For service, a pressure hull has to slide out of an underwater vehicle once its two upper clamps are slackened. Design that clamp; 100 a year are needed. Measure from the hull's axis, in mm.
- Hull: a tube of 127 diameter, lined with a rubber strip 1.5 thick and 12 wide, to be squeezed by 0.2.
- Lower support: its ears are 12 thick and end 2 below the axis. Stainless M5 cap screws, 25 long, come up through them at 81 to each side. Nobody can reach the upper side to hold a nut.
- The deck's underside is 78 above the axis.
- Load: if the vehicle is turned over, the 4.2 kg hull hangs in the two clamps. Count twice its weight.
- Fresh and sea water.

Nobody can hold a nut above, so the threads belong in this piece. I mill it from 12 mm 6061 plate, hard anodise it and tap M5 right through both ears. They are 10 mm thick, two screw diameters. The 25 mm screws cross the lower ear and the gap and use 9 of those 10, so no tip sticks out. Tapped after the coat, the threads are bare aluminium, and in sea water they would corrode against the stainless screws until these seize. So the screws go in with a removable threadlocker all along the engaged thread. It keeps the water out, and is renewed each time the hull is refitted.

The arch has an inner radius of 64.8, for the tube and its squeezed strip, and an outer one of 73. That leaves 5 mm under the deck. Its 8.2 mm wall is ample for 41 N.

The ears start 2 mm above the axis. With the lower ones 2 below it, a 4 mm gap stays open for tightening. Where arch and ears meet, a 3.5 mm radius suits the cutter and avoids a sharp corner.

CAD program (build123d, mm):

```python
"""Hoop."""

from build123d import *

DOWN = (Align.CENTER, Align.CENTER, Align.MAX)
SIDES = (-1, 1)
BLEND = 3.5  # inside corners of milled pieces
HULL_D = 127
SADDLE_T = 12
LINER_T = 1.5
LINER_SQUEEZE = 0.2
SADDLE_R = HULL_D / 2 + LINER_T - LINER_SQUEEZE
HOOP_R = 73
HOOP_GAP = 2
HOOP_EAR = 10
HOOP_END = 88
HOOP_SCREW_X = 81


def entry(at, along):
    """The plane in which a hole starts."""
    return Plane(at, z_dir=-Vector(along))


def pierce(d, depth, holes):
    """Holes of one diameter to a flat end, or right through a wall."""
    with Locations(*[entry(Vector(at) - Vector(along), along) for at, along in holes]):
        Cylinder(d / 2, depth + 1, align=DOWN, mode=Mode.SUBTRACT)


HOOP_HOLES = [((s * HOOP_SCREW_X, HOOP_GAP, 0), (0, 1, 0)) for s in SIDES]

with BuildPart() as hoop:
    with BuildSketch() as sketch:
        Circle(HOOP_R)
        Rectangle(2 * HOOP_END, 2 * (HOOP_GAP + HOOP_EAR))
        fillet([v for v in sketch.vertices() if abs(v.X) < HOOP_R], BLEND)
        Circle(SADDLE_R, mode=Mode.SUBTRACT)
        split(bisect_by=Plane.XZ.offset(-HOOP_GAP), keep=Keep.BOTTOM)
    extrude(amount=SADDLE_T / 2, both=True)
    pierce(5, HOOP_EAR, HOOP_HOLES)

result = hoop.part
```
